We need the link between a brake's hub and its armature, two flat steel discs 250 mm across that face each other. It has to carry torque, guide the armature and pull it back.
- Rivets on a 210 circle, 45° apart, go in turn to armature and hub. Their shanks are 11.9 and swell to 12.2 when set; the upset tails are 18 across and clamp the link flat.
- Up to 550 Nm, either way, without play.
- The armature moves 0.5 mm away from the hub, and 1.2 when worn.
- Released, it must be held back with at least 85 N. At 0.4 mm of travel the pull must exceed 720 N, the magnetism left in the steel.
- The armature's bore is 125.
- 2,000 a year.

One flat ring does all three jobs: stiff in its own plane, soft along the shaft. It is 235 by 185, so the 210 circle runs down its middle and 6.4 mm of steel stays on each side of a hole.

At 2 mm thick, eight spans of about 64.5 mm between the tails give up to 1,230 N/mm; with twist I expect 1,060. Four waves, 0.8 high, are low at the armature's rivets and high at the hub's. Riveted flat they preload the ring. The tails flatten the crests, so I count 0.53 mm: 560 N released and about 990 N at 0.4 travel. At 1.2, bending gives about 3Etδ/L² = 515 N/mm² and twist some more, moderate for hardened spring steel.

I laser cut it from strip, press it red hot and quench it in the dies, since so shallow a wave would spring back cold. Then it is tempered, and its edges are brushed round against fatigue. The 12.2 holes let the unset rivets in.

CAD program (CadQuery, mm):

```python
"""Ring spring. Drawn with its preset, 0.4 into the discs and the rivets' tails: riveted flat, it pulls the armature against the hub."""

from math import cos, radians, sin
import cadquery as cq

SPRING_OD, SPRING_ID = 235, 185
SPRING_T, PRESET = 2, 0.8  # thickness and height of its waves: it lifts the armature off against the remanent pull
RIVETS, RIVET_CIRCLE = 4, 210
RIVET_HOLE = 12.2


def wave(outer, inner):
    """The spring's underside: low at the armature's rivets, high at the hub's."""
    rims = [
        [
            cq.Vector(d / 2 * cos(radians(a)), d / 2 * sin(radians(a)), -PRESET / 2 * cos(radians(RIVETS * a)))
            for a in range(0, 360, 5)
        ]
        for d in (outer, inner)
    ]
    return cq.Face.makeRuledSurface(*(cq.Edge.makeSpline(rim, periodic=True) for rim in rims))


spring = cq.Workplane(obj=cq.Solid.extrudeLinear(wave(SPRING_OD, SPRING_ID), cq.Vector(0, 0, SPRING_T)))
holes = (
    cq.Workplane("XY")
    .polarArray(RIVET_CIRCLE / 2, 0, 360, 2 * RIVETS)
    .circle(RIVET_HOLE / 2)
    .extrude(2 * SPRING_T, both=True)
)

result = spring.cut(holes)
```
